This part carries a six-axis robot arm on its stand. Heights count from the stand's face. Below, it takes four M8 cap screws on a 132 mm circle, at 45° to the line of two 8 mm dowels that stand 8 mm proud and 128 mm apart. Above, at 64 mm, it meets the first joint's flange: a 79.9 mm spigot 3 mm long, a 112 mm rim, and ten M4 screws on a 98 mm circle, the first 18° from the dowel line, which reach 8.2 mm below the flange. The joint's housing, 116 mm in diameter, rises above that and turns with the arm. Its side port, 113 mm in diameter, carries the next joint and stands over some of the M8 screws, which must stay within reach of a key beside the housing. A cable hangs through the middle. The arm tilts and twists the part with up to 281 Nm each, the most at which a joint's brake slips when the power fails, indoors. 150 a year.

Two bolt circles and a cable passage suggest a hollow cone. I turn it from thick 6061-T6 tube, since most surfaces are round and a casting would need much the same turning. The outside runs from 149 mm at the bottom to 110 mm at the top. The bore is 108 mm below and closes to 76 mm above, which leaves solid metal round the upper threads.

The top has an 80 mm pilot bore and ten M4 threads 10 mm deep. Under 281 Nm the most loaded screw pulls 4 x 281 / (10 x 0.098) = 1147 N.

Four 18 mm wide pockets, milled from above, leave a 10 mm floor under the M8 heads. The screws' axes pass 8 mm outside the joint's housing, so a key goes straight down once the arm is turned to take the side port off that screw. One dowel gets an 8.02 mm hole, the other a slot 10 mm long, so small errors in their spacing do not jam the foot.

The part in CadQuery (millimetres):

```python
"""Foot."""

import cadquery as cq

PITCH = 0.7  # ISO 261, coarse
SHOULDER_H = 138
OUT = 74
N, M, CIRCLE, PILOT, SPIGOT, RIM, SCREW = 10, 4, 49, 40, 3, 56, 12
FOOT_R, FOOT_H, FOOT_BOLTS, FOOT_SEAT, FOOT_DOWELS = 74.5, SHOULDER_H - OUT, 66, 10, 64
FOOT_DOWEL_D, FOOT_DOWEL_DEPTH, FOOT_SLOT = 8.02, 9, 10  # one dowel stands in a hole, the other in a slot


def tapped(body, m, depth):
    """Blind threads of a twist coupling, with the core hole two pitches deeper."""
    top = cq.Workplane("XY", origin=(0, 0, FOOT_H))
    for d, deep in ((m, depth), (m - PITCH, depth + 2 * PITCH)):
        body = body.copyWorkplane(top).polarArray(CIRCLE, 180 / N, 360, N).hole(d, deep)
    return body


# The half section (r, z), with the pilot bore
piece = (
    cq.Workplane("XZ")
    .polyline([
        (54, 0.5), (54.5, 0), (FOOT_R - 0.5, 0), (FOOT_R, 0.5), (FOOT_R, 3),
        (RIM - 1, FOOT_H), (PILOT + 0.4, FOOT_H), (PILOT, FOOT_H - 0.4),
        (PILOT, FOOT_H - SPIGOT - 1), (38, FOOT_H - SPIGOT - 1),
        (38, FOOT_H - 15), (54, FOOT_H - 25),
    ])
    .close()
    .revolve(360, (0, 0), (0, 1))
)
piece = tapped(piece, M, SCREW - 2)

# Bolt seats and holes
seat = cq.Workplane("XY", origin=(0, 0, FOOT_SEAT))
piece = (
    piece.copyWorkplane(seat)
    .polarArray(FOOT_BOLTS + 10, 45, 360, 4)
    .slot2D(20 + 18, 18)
    .cutBlind(FOOT_H)
    .copyWorkplane(seat)
    .polarArray(FOOT_BOLTS, 45, 360, 4)
    .hole(8.5, FOOT_SEAT)
)

# Dowels
piece = (
    piece.copyWorkplane(cq.Workplane("XY"))
    .moveTo(FOOT_DOWELS, 0)
    .circle(FOOT_DOWEL_D / 2)
    .moveTo(-FOOT_DOWELS, 0)
    .slot2D(FOOT_SLOT, FOOT_DOWEL_D)
    .cutBlind(FOOT_DOWEL_DEPTH)
)

result = piece
```
